- **Function:** the lower edge of a press brake's ram, which carries the punches.
- **Datum:** the middle of the ram's flat foot.
- **Punch clamps:** 20, each 150 mm wide and 200 mm apart, bearing on a foot 60 mm wide. Each has an M12 screw in front, 25 mm up.
- **Above:** 60 mm thick plates, welded on, complete the ram. Its full height is 545 mm at the cylinder rods (±1,725 mm) and 965 mm between them.
- **Guide rails:** on the back at ±1,600 mm, M12 screws at 42.5, 147.5 and 252.5 mm up.
- **Ends:** sensor brackets, M8 at 60 and 170 mm up.
- **Load:** 2,500 kN upward, spread over 4,000 mm.
- **Yearly need:** 150.

The foot must be straight and carry 125 kN at each clamp. On 60 × 150 mm that is 14 MPa, so a plain bar does it without a separate sole. Flat bar of S355, 60 mm thick and 285 mm high, is sawn to 4,000 mm. As rolled it can be several millimetres out of straight, and welding bends it further. So the foot is milled straight once the upper plates are on, which takes off the spare 10 mm, and the threads are cut after that. The steel welds well and bears the 97 MPa that the finished ram sees at mid-span: 906 kN·m / 9.3 million mm³.

The finished bar is 275 mm high. At the rods, where the ram is 545 mm high, the seam to the upper plates thus lies almost at mid-height. Bending stress is nearly nil there, and the weld carries mainly shear, about 50 MPa.

All threads are blind. Those for clamps and rails are 28 mm deep from opposite faces, and their positions along the ram differ, so they never meet. The end threads are 20 mm deep.

The part in CadQuery (millimetres):

```python
"""Ram beam. The origin is the centre of its left end, 137.5 mm above the foot and 2,000 mm from the brief's datum; x points to the back, y up and z along the ram."""

import cadquery as cq

PITCH = {8: 1.25, 12: 1.75}
TAP_DRILL = {8: 6.8, 12: 10.2}


def row(count, pitch, middle=0):
    return [middle + pitch * (k - (count - 1) / 2) for k in range(count)]


def tapped(plane, spots, d, depth):
    """Tapped holes that go along the plane's normal, each with its drill point."""
    r, core = d / 2, TAP_DRILL[d] / 2
    deep = depth + 3 * PITCH[d]
    tool = (
        cq.Workplane("XZ")
        .polyline([(0, 0), (r, 0), (r, depth), (core, depth), (core, deep), (0, deep + 0.6 * core)])
        .close()
        .revolve(360, (0, 0), (0, 1))
        .val()
    )
    return cq.Workplane(plane).pushPoints(spots).eachpoint(lambda loc: tool.moved(loc), True)


RAIL_PITCH = 105
BED_LENGTH = 4000
RAM_FOOT = 2675
RAM_SHOULDER = 2950
CLAMPS = row(20, 200)
LASER_BOLTS = (2735, 2845)
RAM_WIDE = 60
RAM_HIGH = RAM_SHOULDER - RAM_FOOT
RAM_MIDDLE = RAM_FOOT + RAM_HIGH / 2
GUIDE_X = 1600
GUIDE_FOOT = RAM_FOOT + 10
RAM_RAIL = (4, 32.5)
GUIDE_HOLES = [GUIDE_FOOT + RAM_RAIL[1] + k * RAIL_PITCH for k in range(RAM_RAIL[0])]

FRONT = cq.Plane(origin=(-RAM_WIDE / 2, 0, 0), xDir=(0, 1, 0), normal=(1, 0, 0))
BACK = cq.Plane(origin=(RAM_WIDE / 2, 0, 0), xDir=(0, 0, 1), normal=(-1, 0, 0))
LEFT_END = cq.Plane(origin=(0, 0, 0), xDir=(1, 0, 0), normal=(0, 0, 1))
RIGHT_END = cq.Plane(origin=(0, 0, BED_LENGTH), xDir=(-1, 0, 0), normal=(0, 0, -1))

clamp_spots = [(25 - RAM_HIGH / 2, BED_LENGTH / 2 + x) for x in CLAMPS]
guide_spots = [(z, y - RAM_MIDDLE) for y in GUIDE_HOLES[:3] for z in row(2, 2 * GUIDE_X, BED_LENGTH / 2)]
laser_spots = [(0, y - RAM_MIDDLE) for y in LASER_BOLTS]

result = (
    cq.Workplane("XY")
    .rect(RAM_WIDE, RAM_HIGH)
    .extrude(BED_LENGTH)
    .cut(tapped(FRONT, clamp_spots, 12, 28))
    .cut(tapped(BACK, guide_spots, 12, 28))
    .cut(tapped(LEFT_END, laser_spots, 8, 20))
    .cut(tapped(RIGHT_END, laser_spots, 8, 20))
)
```
